- Covers a control box with mains and 24 V equipment, under the hood of a concrete machine.
- The box is 602.4 mm wide and 490 mm deep outside, with a flat lip 24 mm wide round its open top.
- A strip of foam, 9 mm wide and 4 mm thick, seals the lid to the lip. Its outer edge is 14.5 mm inside the box's edges. Spacers on the lip, outside the foam, hold the lid 2.8 mm above it. There are eight, 10.5 mm inside the box's edges: three each along the front and rear, at the middle and 240 mm to either side, and one in the middle of each end. Their M5 threads go right through the lip and open into the box.
- Water may drip from above and splash from the side. Target: IP54.
- The lid needs its own earth connection.
- Electricians take it off on site; 60 a year.

The foam seals best if water seldom reaches it, so the lid overhangs the box and has a drip edge on all four sides. The edges are 16 mm high and end 12 mm below the lip's top. They stand 2.2 mm clear of the box's walls, so the lid drops on easily.

DC01 sheet of 1.2 mm is enough, because the folded edges stiffen it between screws. It is laser-cut and folded as a shallow pan of 609 × 497 mm, with reliefs at the corners so that the four bends don't collide.

Eight 5.8 mm holes lie 10.5 mm inside the box's edges, over the spacers and outside the foam. But the spacers' threads open into the box under the lip, so a wet screw can lead water in past the foam. Each of the eight screws therefore needs removable thread sealant, renewed every time the lid has been off. A 6.6 mm hole takes the earth bolt, and the powder coat is masked there for bare contact. This hole lies inside the foam, so its bolt must be sealed.

The model, in CadQuery:

```python
"""Box lid. It lies upside down: z = 0 is its top."""

import cadquery as cq

LIP_SCREW = 10.5
CASE_T = 1.2
BOX_W = 600
BOX_FRONT = 10
BOX_REAR = 500
DRIP_EDGE = 16
BOX_Y = (BOX_FRONT + BOX_REAR) / 2
LID_SCREW_X = (-240, 0, 240)
LID_EARTH = (250, 440)
CLEARANCE = {3: 3.4, 4: 4.5, 5: 5.5, 6: 6.6, 8: 9, 10: 11, 12: 13.5}
SIDES = (1, -1)


def folded(plane, width, height, t, length):
    """A sheet of thickness t on z = 0 with both edges folded up to this height, bent to the inside radius t."""
    x = width / 2
    return (
        cq.Workplane(plane)
        .moveTo(-x, height)
        .lineTo(-x, 2 * t)
        .tangentArcPoint((-x + 2 * t, 0), relative=False)
        .lineTo(x - 2 * t, 0)
        .tangentArcPoint((x, 2 * t), relative=False)
        .lineTo(x, height)
        .lineTo(x - t, height)
        .lineTo(x - t, 2 * t)
        .tangentArcPoint((x - 2 * t, t), relative=False)
        .lineTo(-x + 2 * t, t)
        .tangentArcPoint((-x + t, 2 * t), relative=False)
        .lineTo(-x + t, height)
        .close()
        .extrude(length / 2, both=True)
    )


def pan(length, width, sides, ends, t):
    """A sheet on z = 0 whose sides and ends are folded up to these heights, with a relief at each corner."""
    return folded("YZ", width, sides, t, length - 5 * t).union(folded("XZ", length, ends, t, width - 5 * t))


def lid_screws(width, depth, middle, columns):
    """Places along the front and rear lips, and then in the middle of each side's."""
    return [(x, middle + s * (depth / 2 - LIP_SCREW)) for x in columns for s in SIDES] + [(s * (width / 2 - LIP_SCREW), middle) for s in SIDES]


LID_SCREWS = lid_screws(BOX_W + 2 * CASE_T, BOX_REAR - BOX_FRONT, BOX_Y, LID_SCREW_X)

over = 2 * (2 * CASE_T + 1)
result = (
    pan(BOX_W + 2 * CASE_T + over, BOX_REAR - BOX_FRONT + over, DRIP_EDGE, DRIP_EDGE, CASE_T)
    .copyWorkplane(cq.Workplane("XY"))
    .pushPoints([(u, BOX_Y - v) for u, v in LID_SCREWS])
    .circle((CLEARANCE[5] + 0.3) / 2)
    .cutBlind(CASE_T)
    .copyWorkplane(cq.Workplane("XY"))
    .pushPoints([(LID_EARTH[0], BOX_Y - LID_EARTH[1])])
    .circle(CLEARANCE[6] / 2)
    .cutBlind(CASE_T)
)
```
